Design the plate that anchors one foot of a robot track to a concrete floor. Take the axis of the foot's M20 hold-down screw as datum, with x pointing away from the side beam. That beam starts at x = -60, with its underside 25 mm above the floor.

The foot's lug lies above the plate, from x = -60 to 90 and 55 mm to each side; its underside is 50 mm above the floor. A packer, cut to suit your plate, fills the gap round the screw over 70 x 100 mm. A levelling screw presses on the plate at x = 60.

Four M16 bonded anchors hold the plate. Their holes are drilled in place with an 18 mm masonry drill, after the bed has been lined up with the lug already on top. The screw may pull up with 12 kN. Annual need: 1,500.

The anchors have to be drilled past a lug that is already in place, so they decide the outline. I set them 82 mm to each side, at x = -15 and 110. A 30 mm washer then clears the lug by 12 mm. The holes are 20 mm, so the 18 mm drill passes through them. A 220 mm square plate leaves at least 28 mm from hole centre to edge.

The hold-down screw needs a thread that can be reached only from above, so the plate itself is tapped M20 right through. At 25 mm thick it gives more than one diameter of thread, but just touches the beam, so the bed can only be levelled upward.

Pulled up with 12 kN, half to each side, the plate bends with 6,000 x 82 = 492 N m. Across the screw hole that is about 24 MPa, low for S235.

Nothing here needs a machined face, so the plate is flame-cut, drilled and tapped.

The model, in build123d:

```python
"""Floor plate. Here x = 0 is the side beam's face, so the hold-down screw, the brief's datum, stands at x = 60; z = 0 is the floor."""

from collections import namedtuple
from build123d import *

X, Y, Z = Vector(1, 0, 0), Vector(0, 1, 0), Vector(0, 0, 1)
PITCH = {3: 0.5, 4: 0.7, 5: 0.8, 6: 1, 8: 1.25, 10: 1.5, 12: 1.75, 16: 2, 20: 2.5}  # ISO 261, coarse
Holes = namedtuple("Holes", "points way d depth kind through pitch", defaults=("drill", True, None))


def facing(way, at=(0, 0, 0)):
    return Plane(origin=at, x_dir=Y if abs(way.X) > 0.5 else X, z_dir=way)


def grid(xs, ys, zs):
    return [Vector(x, y, z) for x in xs for y in ys for z in zs]


def row(count, pitch):
    return [(k - (count - 1) / 2) * pitch for k in range(count)]


def tapped(points, way, d, depth, through=False, pitch=None):
    return Holes(points, way, d, depth, "tap", through, pitch or PITCH[d])


FLOOR_PLATE = (220, 220, 25)
FLOOR_PLATE_X = 90
HOLD_DOWN_X = 60
HOLD_DOWN_TAP = tapped([Vector(HOLD_DOWN_X, 0, FLOOR_PLATE[2])], Z, 20, FLOOR_PLATE[2], True)
ANCHOR_HOLES = Holes(grid((45, 170), row(2, 164), [FLOOR_PLATE[2]]), Z, 20, FLOOR_PLATE[2])  # beside the lug, and wide enough for the 18 mm masonry drill
UP = (Align.CENTER, Align.CENTER, Align.MIN)
DOWN = (Align.CENTER, Align.CENTER, Align.MAX)


def pilot_hole(holes):
    """Diameter and depth of the drill that goes before a tap or reamer."""
    if holes.kind == "tap":
        return round(holes.d - holes.pitch + 0.01, 1), holes.depth + 3 * holes.pitch
    return holes.d - 0.2, holes.depth + 2 * (holes.kind == "ream")


def drill(*groups):
    for holes in groups:
        with Locations(*[facing(holes.way, p) for p in holes.points]):
            Cylinder(holes.d / 2, holes.depth, align=DOWN, mode=Mode.SUBTRACT)
            if holes.kind in ("tap", "ream") and not holes.through:
                d, depth = pilot_hole(holes)
                Cylinder(d / 2, depth, align=DOWN, mode=Mode.SUBTRACT)


def flat(size, *holes, x=0):
    with BuildPart() as bar:
        with Locations((x, 0)):
            Box(*size, align=UP)
        drill(*holes)
    return bar.part


result = flat(FLOOR_PLATE, HOLD_DOWN_TAP, ANCHOR_HOLES, x=FLOOR_PLATE_X)
```
